A moulded nylon hand knob tightens an M8 steel bolt with 4 N m, and needs a metal core to carry the thread and the 3.4 kN of thrust. The core sits in the knob's hub, which is 17.5 mm across at its foot and has 25 mm of depth below the knob's top wall, and its free end turns on a greased steel washer, 8.4 x 16 mm, at the bottom of a 16.4 mm recess. The bolt enters by 14.4 mm at first and by up to 20 mm as the arm is drawn tight; 2,000 a year, handled outdoors.

Brass runs well on a greased steel washer and against a steel thread, and it machines quickly, so I turn the core from C360 bar and nickel plate it.

At 14 mm in diameter it enters the 16.4 mm recess with room to spare and leaves 1.75 mm of nylon round it at the hub's foot. Its end bears on the washer over about 98 mm², so the pressure is 3,400 / 98 = 35 MPa.

It is 35.5 mm long: 25 mm lies in the nylon and 10.5 mm stands out, which keeps the knob clear of the joint. The 25 mm in the nylon is knurled to carry the torque; the 10.5 mm that stands out stays plain, so that the mould closes tightly round it and no nylon runs down to the free end. At a 7 mm radius, 4 N m is 570 N over 1,100 mm² of surface, about 0.5 MPa.

The M8 thread is 20 mm deep, with the drill going 2.5 mm further, and the hole is blind so that no nylon gets in from above during moulding.

The model, in CadQuery:

```python
"""Knob insert."""

import cadquery as cq

M8 = (8, 1.25)
KNOB_H = 28
KNOB_WALL = 3
INSERT_OUT = 10.5
INSERT_D, INSERT_THREAD = 14, 20
INSERT_L = KNOB_H - KNOB_WALL + INSERT_OUT


def tap_drill(d, pitch):
    return round(d - pitch + 0.02, 1)


def tapped(part, face, d, pitch, depth):
    """A blind thread into the selected face, drilled two pitches deeper."""
    return (
        part.faces(face).workplane(origin=(0, 0, 0))
        .hole(d, depth)
        .faces(face).workplane(origin=(0, 0, 0))
        .hole(tap_drill(d, pitch), depth + 2 * pitch)
    )


def make_insert_blank():
    return (
        cq.Workplane("XY")
        .circle(INSERT_D / 2)  # knurled over the upper 25 mm only, which lies in the nylon
        .extrude(INSERT_L)
        .faces(">Z").edges()
        .chamfer(1)
    )


insert = tapped(make_insert_blank(), "<Z", *M8, INSERT_THREAD)

result = insert
```
